Behind each thigh of a hiker's knee support, a stiff piece spreads 120 N from an arm's tip into a strap and pad, and lets them turn to suit the limb. Take the swivel axis at the tip's face as origin. A 7 mm post stands there, and its flange, 5 mm out, holds this piece and a 1 mm strap. A 3 mm pin, 9.5 mm from the axis on the side away from the other leg, projects 3.5 mm and must limit the swing to ±12°. The strap is 50 mm wide; it runs flat for 14 mm each side of the axis, then bends round a 52 mm radius. The pad is 92 mm high. A loop of 2 mm cord from the strap's hook is tied to the edge nearer the other leg, at two points 40 mm apart. Cuffs below pass close by in a squat, so height counts. Wanted: 10,000 a year, for wet and frost.

A tough, slightly flexible shell suits a part that is knocked and pulled daily, so it is moulded in PA6, 1.8 mm thick. The mould opens along the swivel's axis, and all holes run that way, so it needs no slides.

The shell follows the strap's curve, 88 mm across. It is only 56 mm high, well below the pad's 92, so that it passes the other cuffs. The soft pad can give way there.

A round boss, 26 mm across and 2 mm thick, bears on the arm's tip. At 120 N it sees about 0.3 MPa. Boss and wall make 3.8 mm, and with the strap 4.8 mm under a flange at 5. The remaining 0.2 mm lets it swivel.

A curved slot, 3.3 mm wide, runs on the pin and ends the swing at 12° each way. Two 3 mm eyes take the cord.

The part in CadQuery (millimetres):

```python
"""Thigh cuff.

The origin is on the swivel axis, at the shell's face toward the strap: 3.8 mm from the tip's face when the boss bears on it.
X points toward the limb, Y toward the other leg, Z along the limb.
"""

import math
import cadquery as cq

CUFF_SWING = 12
DOWEL_D = 3
CUFF_FLAT = 14
CUFF_WALL = 1.8
CUFF_BOSS = 2
CUFF_BOSS_D = 26
THIGH_OVAL = (52, 158)
THIGH_CUFF = (46, 56, 92)
POST_D = 7
STOP_PIN_R = 9.5
CORD_D, CORD_HALF = 2, 20


def polar(radius, angle):
    return radius * math.cos(math.radians(angle)), radius * math.sin(math.radians(angle))


def station(run, out=0.0):
    """The point at that run along the cuff's rear arcs, from the middle of its flat, so far outside the course."""
    rear = THIGH_OVAL[0]
    turn = (abs(run) - CUFF_FLAT) / rear
    return rear - (rear + out) * math.cos(turn), -math.copysign(CUFF_FLAT + (rear + out) * math.sin(turn), run)


def band(end, thickness, width):
    """A strip round the limb, to the same run on both sides."""
    middle = (CUFF_FLAT + end) / 2
    return (
        cq.Workplane("XY")
        .moveTo(*station(-CUFF_FLAT, thickness))
        .lineTo(*station(CUFF_FLAT, thickness))
        .threePointArc(station(middle, thickness), station(end, thickness))
        .lineTo(*station(end))
        .threePointArc(station(middle), station(CUFF_FLAT))
        .lineTo(*station(-CUFF_FLAT))
        .threePointArc(station(-middle), station(-end))
        .lineTo(*station(-end, thickness))
        .threePointArc(station(-middle, thickness), station(-CUFF_FLAT, thickness))
        .close()
        .extrude(width / 2, both=True)
    )


def rounded_box(width, depth, corner, levels):
    """A drafted box along X through levels (x, how far its sides stand in)."""
    sections = [
        cq.Sketch()
        .rect(width - 2 * inset, depth - 2 * inset)
        .vertices()
        .fillet(corner - inset)
        .moved(cq.Location((0, 0, x)))
        for x, inset in levels
    ]
    return cq.Workplane("YZ").placeSketch(*sections).loft(ruled=True)


def stop_slot(swing, pin):
    """The arc in which a stop pin runs between two angles about a swivel."""
    start, end = swing[0] + 1, swing[1] - 1
    outer, inner = STOP_PIN_R + (pin + 0.33) / 2, STOP_PIN_R - (pin + 0.33) / 2
    return (
        cq.Workplane("YZ")
        .moveTo(*polar(outer, start))
        .threePointArc(polar(outer, (start + end) / 2), polar(outer, end))
        .tangentArcPoint(polar(inner, end), relative=False)
        .threePointArc(polar(inner, (start + end) / 2), polar(inner, start))
        .tangentArcPoint(polar(outer, start), relative=False)
        .close()
        .extrude(20, both=True)
    )


half, height, _ = THIGH_CUFF
wide = 2 * abs(station(half)[1])
eye = station(5 - half, CUFF_WALL)[1]
eyes = [(eye, -CORD_HALF), (eye, CORD_HALF)]

# The boss narrows toward the strap
boss_tip = CUFF_BOSS_D / 2 - CUFF_BOSS * math.tan(math.radians(5))
boss = (
    cq.Workplane("XY")
    .polyline([
        (-CUFF_WALL, 0),
        (-CUFF_WALL, CUFF_BOSS_D / 2),
        (-CUFF_WALL - CUFF_BOSS, boss_tip),
        (-CUFF_WALL - CUFF_BOSS, 0),
    ])
    .close()
    .revolve(360, (0, 0, 0), (1, 0, 0))
)

holes = (
    cq.Workplane("YZ")
    .circle((POST_D + 0.25) / 2)
    .pushPoints(eyes)
    .circle((CORD_D + 1) / 2)
    .extrude(20, both=True)
)

shell = (
    band(half + 8, CUFF_WALL, height + 10)
    .intersect(rounded_box(wide, height, 8, [(-4, 0.5), (20, -0.3)]))
    .union(boss)
    .cut(holes)
    .cut(stop_slot((180 - CUFF_SWING, 180 + CUFF_SWING), DOWEL_D))
)

result = shell
```
